Keeps the stem of a vacuum switch straight and stops it from twisting its bellows, which yields at about 0.6 degrees. Datum: the end plate's outer face.

- Stem: 32 mm with two flats 29 mm apart. It slides up to 10 mm outward in under 10 ms, and the bellows must breathe past it. The flats end at -40 mm and should hit the guide after 10 mm.
- Sideways play at the contacts, at -99 mm: 0.5 mm.
- Plate bore: 38 mm. Bellows bore below: 40 mm.
- A steel cap, 0.6 mm thick and 50.8 mm across inside, holds the guide down. Its crown's underside is at +4.4 mm, with a 40 mm opening and three notches, 5.5 mm wide, out to 23.2 mm radius. From each a tab, 5.4 mm wide, hangs at 22 mm radius down to +2.
- Twist: 20 Nm.
- The outer face, at +5 mm, is the mark for reading wear.
- Runs dry; flame retardant; 20,000 a year.

Dry sliding and this volume point to moulded nylon; glass fibre stiffens it against 20 Nm, and the grade is flame retardant.

A sleeve reaching to -30 mm stops the flats after 10 mm and makes the bore 35 mm long. With 0.15 mm of play the stem tilts 0.25 degrees, about 0.4 mm at the contacts. The bore's flats have 0.1 mm of play and bear after 0.43 degrees, before the bellows yields. Moulding draft would spoil both fits, so the bore is moulded with stock and broached parallel. A groove in each flat lets air through.

The sleeve starts at 37.9 mm and tapers by 1 degree a side, clear of the bellows. The flange is 48 mm across and 4.45 mm thick, so the cap nips it by 0.05 mm. Three lugs fill the notches and three pockets take the tabs. The flange is cored from below to a 2.5 mm web, near the sleeve's wall.

CAD program (FreeCAD, mm):

```python
"""Guide bush. Its flange lies on the plate at z = 0 and its sleeve reaches into the bellows; the bore is parallel from end to end."""

import math

import FreeCAD as App
import Part
from FreeCAD import Vector

STEM_D = 32
STEM_FLATS = 29
COLLAR_H = 5
COLLAR_BORE = 40
RETAINER_T = 0.6
NOTCHES, NOTCH_W, TAB_R = 3, 5.5, 22
TAB_W, TAB_H = 5.4, 3  # each notch's metal is bent down as a tab
VENT_W, VENT_DEPTH = 2.5, 0.5
BORE_PLAY, PLAY = 0.15, 0.1  # across the guide's bore; across its flats and seats
NIP = 0.05  # the retainer's crown springs so far on the guide's flange
GUIDE_SEAT, SLEEVE_L, GUIDE_D, GUIDE_RIM, GUIDE_WEB = 38, 30, 48, 3, 2.5
DRAFT, GUIDE_FILLET = 0.5, 0.8


def polar(shape):
    """One copy of the shape at each notch."""
    return [shape.rotated(Vector(0, 0, 0), Vector(0, 0, 1), i * 360 / NOTCHES) for i in range(NOTCHES)]


def centred_box(length, width, height):
    return Part.makeBox(length, width, height, Vector(-length / 2, -width / 2, -height / 2))


def notched_circle(diameter, reach, height):
    """The retainer's opening, and the guide's ring and lugs that stand in it."""
    lug = Part.makeBox(reach, NOTCH_W, height, Vector(0, -NOTCH_W / 2, 0))
    return Part.makeCylinder(diameter / 2, height).multiFuse(polar(lug)).removeSplitter()


def guide_bore(height, stock=0):
    """Round with two flats, which are grooved to let the bellows breathe."""
    bore = Part.makeCylinder((STEM_D + BORE_PLAY) / 2 - stock, height, Vector(0, 0, -height / 2))
    bore = bore.common(centred_box(STEM_FLATS + PLAY - 2 * stock, GUIDE_SEAT, height))
    vents = centred_box(STEM_FLATS + PLAY + 2 * (VENT_DEPTH - stock), VENT_W - 2 * stock, height)
    return bore.fuse(vents).removeSplitter()


flange_t, lug_r = COLLAR_H - RETAINER_T + NIP, TAB_R - PLAY
slope = math.tan(math.radians(2 * DRAFT))
guide = Part.makeCone(GUIDE_D / 2, GUIDE_D / 2 - flange_t * slope, flange_t)

# ring and lugs, snug in the retainer's notches
ring = notched_circle(COLLAR_BORE - PLAY, lug_r, COLLAR_H - flange_t)
guide = guide.fuse(ring.translated(Vector(0, 0, flange_t)))

# pockets, snug on the retainer's tabs
pocket_h = TAB_H - PLAY
pocket = Part.makeBox(GUIDE_RIM, TAB_W, pocket_h, Vector(lug_r, -TAB_W / 2, flange_t - pocket_h))
guide = guide.cut(polar(pocket))

sleeve_r = (GUIDE_SEAT - PLAY) / 2
sleeve = Part.makeCone(sleeve_r - SLEEVE_L * slope, sleeve_r, SLEEVE_L, Vector(0, 0, -SLEEVE_L))
guide = guide.fuse(sleeve).removeSplitter()

# the flange is cored out from below
core_h = flange_t - GUIDE_WEB
core = Part.makeCylinder(GUIDE_D / 2 - GUIDE_RIM, core_h).cut(Part.makeCylinder(sleeve_r, core_h))
guide = guide.cut(core)
core_edges = [e for e in guide.Edges
              if isinstance(e.Curve, Part.Circle) and abs(e.CenterOfMass.z - core_h) < 1e-4]
guide = guide.makeFillet(GUIDE_FILLET, core_edges)

guide = guide.cut(guide_bore(2 * SLEEVE_L))

result = guide
Part.show(result)
```
